- Operator's panel on the sloping console of a cell tester. It closes a service opening and must come off from the front.
- Datum: the opening's middle; u right, v up the slope, in mm. Opening 320 x 98. M4 threads in the console at u = ±175, v = ±48.
- Emergency stop at (-120, 0) and key switch at (129, -22), both with 22 mm bodies; the stop is made for a 2 mm panel and is pressed with about 40 N.
- Reset button at (129, 26), 16 mm body.
- Display: visible glass 111 x 41, centred on (0, 12); its board hangs behind on four M3 points, 122 x 56.
- Four menu keys with 6 mm caps at v = -35, u = ±25 and ±50; their board hangs on three M3 points.
- The slope is flat for 65 mm above and below the datum.
- 150 a year, for indoor use.

The panel is one flat plate that carries all these controls, so the console can be wired and removed as a unit. It measures 370 x 114 mm and overlaps the opening by 25 mm at the ends and 8 mm above and below. Its four 4.5 mm screw holes lie beside the opening, over the console's threads.

It is DC01 steel, because threaded bosses for the display and key board can be welded to its back without screw heads in front. It is laser cut, and powder coated after that welding.

The thickness of 2 mm suits the stop button. Pressed with 40 N over the 98 mm opening, a strip only 40 mm wide, less its hole, sees (40 x 98/4)/(17.7 x 2²/6) = 83 MPa, which mild steel bears.

The holes are 22.3 mm for stop and key, 16.2 mm for the reset button and 7 mm for the key caps. The window is 112 x 42 mm, half a millimetre larger than the glass on each side.

CAD program (OpenSCAD, mm):

```openscad
// Control plate.

$fn = 96;

T2 = 2;
CLEAR_4 = 4.5;
PANEL = [370, 114];
PANEL_R = 8;
PANEL_SCREWS = [350, 96];
STOP_AT = [-120, 0];
KEY_AT = [129, -22];
PILOT_AT = [129, 26];
BUTTON_HOLE = 22.3;  // IEC 60947-5-1
PILOT_HOLE = 16.2;
DISPLAY_V = 12;
DISPLAY_WINDOW = [112, 42];
KEYS_U = [-50, -25, 25, 50];
KEYS_V = -35;
KEY_HOLE = 7;

function grid(dx, dy, nx = 2, ny = 2) =
    [for (i = [0 : nx - 1], j = [0 : ny - 1])
        [(i - (nx - 1) / 2) * dx, (j - (ny - 1) / 2) * dy]];

PANEL_FIX = grid(PANEL_SCREWS[0], PANEL_SCREWS[1]);

module holes(places, d) {
    for (p = places)
        translate(p) circle(d = d);
}

module rounded_rectangle(size, r) {
    offset(r = r)
        square([size[0] - 2 * r, size[1] - 2 * r], center = true);
}

module plate() {
    translate([0, 0, -T2])
        linear_extrude(height = T2)
            difference() {
                rounded_rectangle(PANEL, PANEL_R);
                translate([0, DISPLAY_V]) square(DISPLAY_WINDOW, center = true);
                holes(PANEL_FIX, CLEAR_4);
                holes([STOP_AT, KEY_AT], BUTTON_HOLE);
                holes([PILOT_AT], PILOT_HOLE);
                holes([for (u = KEYS_U) [u, KEYS_V]], KEY_HOLE);
            }
}

plate();
```
